In a battery module's minus line, this conductor leads from a welded resistance block to the stud where the next module bolts on.

Datum is the stud's centre at the underside of the next module's tongue; x right, y up, z off the wall; mm.

- Tongue: 30 wide, from the right, ending at x -10. The M8 bolt head bears at z -8; nut at 14 N·m.
- Block: end face 30 wide at x -66.5, from z 0 to 7.
- Holding screw: 3.5 mm at (-46, -11), head 6.6 across, on a support at z 0.
- Sense lead: one M4 ring terminal under a 9 mm washer, close to the block.
- A collar on the tongue begins at x 12.5.
- Current: 1000 A continuous, in rooms up to 40 °C.
- Quantity: 10,000 a year.

Support at z 0 and a bolt head at z -8 under the tongue call for an 8 mm bar that steps down by its own thickness. Flat copper, 30 x 8 mm, is cropped and joggled in a press tool, and the end is then faced square for the butt weld.

Between the holding screw's head and the tongue's tip there are nearly 33 mm. A 40° joggle with an 8 mm inside radius takes 18.3 mm of that, from x -33.5 to -15.2, so the pad is flat well before the tongue begins.

The M4 sense thread is 6 mm from the weld: near enough to leave out the bolted joint, far enough for the washer to clear the seam. Drilling and tapping follow the welding, so the stud hole is placed from the finished shunt. Tin protects the contact face.

CAD program (OpenSCAD, mm):

```openscad
// Shunt output bar. x and y count from the module's middle, so the brief's datum,
// the stud's centre under the tongue, is at (55, -40, 0) here.

$fn = 96;

BAR_W = 30;
BAR_T = 8;
MINUS_Y = -40;
PAD_END = 67;
LINK_X = 55;
MINUS_JOG = [21.5, 8, 40];  // start, inside radius, slope
SHUNT_X = -16;
SHUNT_L = 9;
SENSE_PITCH = 21;
M8_HOLE = 8.5;
SCREW_HOLE = 4;
SENSE_THREAD = 4;
MINUS_LINK = [LINK_X, MINUS_Y];
SENSE_OUT = [SHUNT_X + SENSE_PITCH / 2, MINUS_Y];
SHUNT_OUT = SHUNT_X + SHUNT_L / 2;
SHUNT_OUT_SCREWS = [[9, -51]];
eps = 0.1;

// Points on an arc from angle a to angle b.
function arc(c, r, a, b) =
    let (n = ceil($fn * abs(b - a) / 360))
    [for (i = [0:n]) let (t = a + (b - a) * i / n) c + r * [cos(t), sin(t)]];

// Flat bar from x0 to the pad's end, which steps down one thickness from start on.
module joggled_strip(x0, y, start, inside, slope) {
    run = BAR_T / tan(slope);
    end = start + run + (2 * inside + BAR_T) * tan(slope / 2);
    upper = [start, -inside];  // centre of the first bend
    lower = [end, inside];     // centre of the second bend

    translate([0, y, 0])
        rotate([90, 0, 0])
            linear_extrude(height = BAR_W, center = true)
                polygon(concat(
                    [[x0, 0], [x0, BAR_T]],
                    arc(upper, inside + BAR_T, 90, 90 - slope),
                    arc(lower, inside, 270 - slope, 270),
                    [[PAD_END, 0], [PAD_END, -BAR_T]],
                    arc(lower, inside + BAR_T, 270, 270 - slope),
                    arc(upper, inside, 90 - slope, 90)
                ));
}

module holes(d, places) {
    for (p = places)
        translate([p[0], p[1], -BAR_T - eps])
            cylinder(d = d, h = 2 * BAR_T + 2 * eps);
}

difference() {
    joggled_strip(SHUNT_OUT, MINUS_Y, MINUS_JOG[0], MINUS_JOG[1], MINUS_JOG[2]);
    holes(M8_HOLE, [MINUS_LINK]);
    holes(SENSE_THREAD, [SENSE_OUT]);
    holes(SCREW_HOLE, SHUNT_OUT_SCREWS);
}
```
